- Lies between a lifting stage and its slide rail, and catches spills before they reach electronics below. 150 a year.
- Datum: the rail's mid-length and centreline, and the stage's top.
- Rail: 9 mm wide, seated 2 mm up; M3 screws every 20 mm, to 80 mm each way. Its carriage, 20 mm wide, sweeps from 4 mm up.
- Spills: fall through a deck slot 172 x 8 mm, centred 21 mm to the right, or off a moving edge 13.5 to 24 mm to the right, 8.5 mm up.
- Drain: 6 mm tube, 50 mm ahead, 15.6 to the right.
- Belt idler: hangs below, 84 mm ahead, 24.5 to the right. Its M3 screw reaches 5.5 mm up; the belt pulls 10 N.
- Slide stop: a clamp 20 mm long sweeps 29.4 to 32.4 mm to the right, from 0.5 mm up. Its arm reaches there from 24 mm to the right, 8.5 mm up. It must stop 75 mm each way, against 10 N.
- Surroundings: dew, 70% ethanol.

Rail seat, gutter and end stops are milled from one piece of 6061, so only the drain and the idler's screw need sealing. Anodising protects it from dew and spills.

Under the rail it is a 2 mm floor with 3.4 mm holes, clamped by the rail's own screws. Beside it runs the gutter, 174 mm long and 13.5 mm wide. This reaches 1 mm past the deck's slot at each end and takes in the whole dripping edge. The 1.5 mm inner wall keeps liquid off the rail and leaves 1 mm to the carriage. At 8 mm height, the walls stay 0.5 mm lower than the dripping edge, and the outer one passes 0.5 mm under the clamp's arm.

The gutter is 5 mm deep and holds about 11 ml. A 6.1 mm hole in its floor takes the drain tube. At the front end it is only 2.5 mm deep, which leaves 5.5 mm of metal for the idler's thread.

Ears at both ends reach 32.4 mm out, with their faces 85 mm from the middle. They meet the 20 mm clamp after 75 mm each way.

The model, in OpenSCAD:

```openscad
// Tray.

$fn = 96;

M3 = 3;
M3_CLEAR = 3.4;
STROKE = 150;
RAIL_PITCH = 20;
CAR_W = 20;
RAIL_XS = [for (k = [-4:4]) k * RAIL_PITCH];
TRAY_L = 177;
TRAY_H = 8;
TRAY_T = 2;
TRAY_EDGE = -5.5;
GUTTER_WALL = 1.5;
GUTTER_IN = 12.5;
GUTTER_OUT = 26;
GUTTER_R = 3.2;
GUTTER_DEPTH = 5;
SHALLOW_DEPTH = 2.5;
SHALLOW_L = 7.5;
DRAIN_AT = [-50, 15.6];
DRAIN_HOLE = 6.1;
CARRIER_L = 20;
BELT_Y = 24.5;
PULLEY_X = 84;
CLAMP_OUT = 32.4;

TRAY_SIDE = GUTTER_OUT + GUTTER_WALL;
STOP_FACE = (STROKE + CARRIER_L) / 2;
STOP_R = 2.1;
eps = 0.01;

// its ears stop the slide
module outline() {
    offset(r = -STOP_R) offset(delta = STOP_R)
        polygon([
            [-TRAY_L / 2, TRAY_EDGE],
            [TRAY_L / 2, TRAY_EDGE],
            [TRAY_L / 2, CLAMP_OUT],
            [STOP_FACE, CLAMP_OUT],
            [STOP_FACE, TRAY_SIDE],
            [-STOP_FACE, TRAY_SIDE],
            [-STOP_FACE, CLAMP_OUT],
            [-TRAY_L / 2, CLAMP_OUT]
        ]);
}

module oblong(width, height, radius) {
    offset(r = radius) offset(delta = -radius)
        square([width, height], center = true);
}

// a gutter that ends short of the tray's front wall, at -x; +y is to the right
module gutter(short, depth) {
    translate([short / 2, (GUTTER_IN + GUTTER_OUT) / 2, TRAY_H - depth])
        linear_extrude(depth + eps)
            oblong(TRAY_L - 2 * GUTTER_WALL - short, GUTTER_OUT - GUTTER_IN, GUTTER_R);
}

module hole(at, d) {
    translate([at[0], at[1], -eps])
        cylinder(d = d, h = TRAY_H + 2 * eps);
}

difference() {
    linear_extrude(TRAY_H) outline();

    translate([-TRAY_L / 2 - eps, GUTTER_IN - GUTTER_WALL - CAR_W, TRAY_T])
        cube([TRAY_L + 2 * eps, CAR_W, TRAY_H]);

    // shallow over the idler's screw, whose adhesive seals it
    gutter(0, SHALLOW_DEPTH);
    gutter(SHALLOW_L, GUTTER_DEPTH);

    for (x = RAIL_XS) hole([x, 0], M3_CLEAR);
    hole(DRAIN_AT, DRAIN_HOLE);
    hole([-PULLEY_X, BELT_Y], M3);
}
```
